- Needed: 4,000 a year of the spacer that encloses the holding brake of a small servo motor and joins the housings before and behind it.
- Datum: front face and motor axis. The neighbours' faces are 23.5 mm apart.
- Both neighbours are 69 mm square with 5 mm corners. Each enters with a spigot of 64.96 mm, 4.5 mm long, carrying a 1.5 mm O-ring in a groove 1.2 mm deep.
- Four M4 tie screws pass lengthwise at (±29.5, ±29.5) and clamp the three housings. They are 60 mm long and pushed in blind from the rear.
- Brake and leads inside need 60 mm of free diameter.
- It passes on 4.5 N m of brake torque and 58 N across from the rear bearing.
- Dust and dripping water must stay out. Up to 92 °C.

This is a short tube with the same section from end to end, so it is sawn from a hollow 6063-T6 extrusion, bored through and faced at both ends.

One 65 mm H7 bore takes both spigots and leaves 2 mm of wall at the middle of each side. Each mouth widens by 1 mm in diameter over 1 mm of depth, so that the O-rings slide in without being cut.

The corners are hollow. Each hollow's outer corner has a 2.5 mm radius round the tie screw's axis, 0.5 mm clear of the M4 thread, so it steers a long screw that the fitter can't see. Straight walls remain: 2.5 mm to the outside and 1.8 mm to the bore. The screws stay outside the sealed bore, and the hollows come with the extrusion, with no deep drilling.

CAD program (CadQuery, mm):

```python
"""Brake housing."""

import math
import cadquery as cq

BODY, BODY_R = 69, 5
BRAKE_HOUSING_AT = 91
CONNECTOR_HOUSING_AT = 114.5
LEAD_IN = 0.5  # each mouth of the bore widens by this on the radius, over twice this depth
REAR_REGISTER = 65
TIE_XY = 29.5
BRAKE_HOUSING_L = CONNECTOR_HOUSING_AT - BRAKE_HOUSING_AT
VOID_R, VOID_TIP_R, VOID_WALL = 2.5, 1, 1.8  # hollow corners that guide the tie screws


def half_section(points):
    """A sketch for a revolve about z, from (diameter, z) corners."""
    return cq.Workplane("XZ").polyline([(d / 2, z) for d, z in points]).close()


def mouth(d, z, way):
    """A bore's lead-in for an O-ring, from the face inward."""
    return [(d + 2 * LEAD_IN, z), (d, z + way * 2 * LEAD_IN)]


def brake_housing_void():
    corner = TIE_XY + VOID_R
    tip = (REAR_REGISTER / 2 + VOID_WALL) * math.sqrt(2) - corner
    return (
        cq.Sketch()
        .polygon([(corner, corner), (tip, corner), (corner, tip), (corner, corner)])
        .vertices(">XY")
        .fillet(VOID_R)
        .reset()
        .vertices("<X or <Y")
        .fillet(VOID_TIP_R)
        .reset()
    )


def brake_housing_bore():
    return [*mouth(REAR_REGISTER, BRAKE_HOUSING_L, -1), *mouth(REAR_REGISTER, 0, 1)[::-1]]


housing = cq.Workplane("XY").rect(BODY, BODY).extrude(BRAKE_HOUSING_L).edges("|Z").fillet(BODY_R)

void = cq.Workplane("XY").placeSketch(brake_housing_void()).extrude(BRAKE_HOUSING_L)
for i in range(4):
    housing = housing.cut(void.rotate((0, 0, 0), (0, 0, 1), 90 * i))

bore = half_section([(0, BRAKE_HOUSING_L), *brake_housing_bore(), (0, 0)]).revolve(360, (0, 0, 0), (0, 1, 0))

result = housing.cut(bore)
```
